Two spring clips hold the slides on a microscope stage, and each needs a screw that clamps the clip's blade to its post and gives the fingers a hold for swinging the clip. The blade is 0.61 mm thick and 11 mm wide, with a 3.2 mm hole; the post under it is 6 mm across, with an M3 thread 6 mm deep from its top face. Users lift the blade with up to 8.4 N at 34 mm from the screw's axis, swing the clip with 0.025 N m, and take the blade off without tools to clean everything with 70% alcohol; 10,000 screws are needed a year.

Lifting the blade tries to rock the joint open over the post's edge, 3 mm from the axis, and pulls the screw with 8.4 x 37 / 3 = 104 N. Tightened by fingers to 0.1 N m, an M3 thread clamps with about 0.1 / (0.2 x 0.003) = 170 N. The joint holds, and swinging the clip at 0.025 N m does not undo it.

The head is 11 mm across and 3 mm thick. It stands on a neck 6 mm high, so that fingers can hold its rim clear of the blade. The neck is 7 mm across and covers the whole top of the post.

The threaded end is 5 mm long. Through the blade it reaches 4.4 mm into the post and does not bottom. An undercut of 2.3 mm diameter below the neck lets the shoulder seat flat; the clamping force stresses it to 170 / 4.15 = 41 MPa.

All of this is round, so it is turned, from free-cutting brass, and nickel plated.

The part in OpenSCAD (millimetres):

```openscad
// Clip screw.

$fn = 96;

NECK_D = 7;
NECK_H = 6;
HEAD_D = 11;
HEAD_H = 3;
CLIP_THREAD = 5;

// A round piece from its half section (radius, z).
module turned(outline) {
    rotate_extrude()
        polygon(outline);
}

CLIP_SCREW = [
    [0, -CLIP_THREAD],
    [1.1, -CLIP_THREAD],
    [1.5, 0.4 - CLIP_THREAD],
    [1.5, -1.1],
    [1.15, -1.1],
    [1.15, 0],
    [NECK_D / 2, 0],
    [NECK_D / 2, NECK_H],
    [HEAD_D / 2 - 0.4, NECK_H],
    [HEAD_D / 2, NECK_H + 0.4],
    [HEAD_D / 2, NECK_H + HEAD_H - 0.4],
    [HEAD_D / 2 - 0.4, NECK_H + HEAD_H],
    [0, NECK_H + HEAD_H]
];

turned(CLIP_SCREW);
```
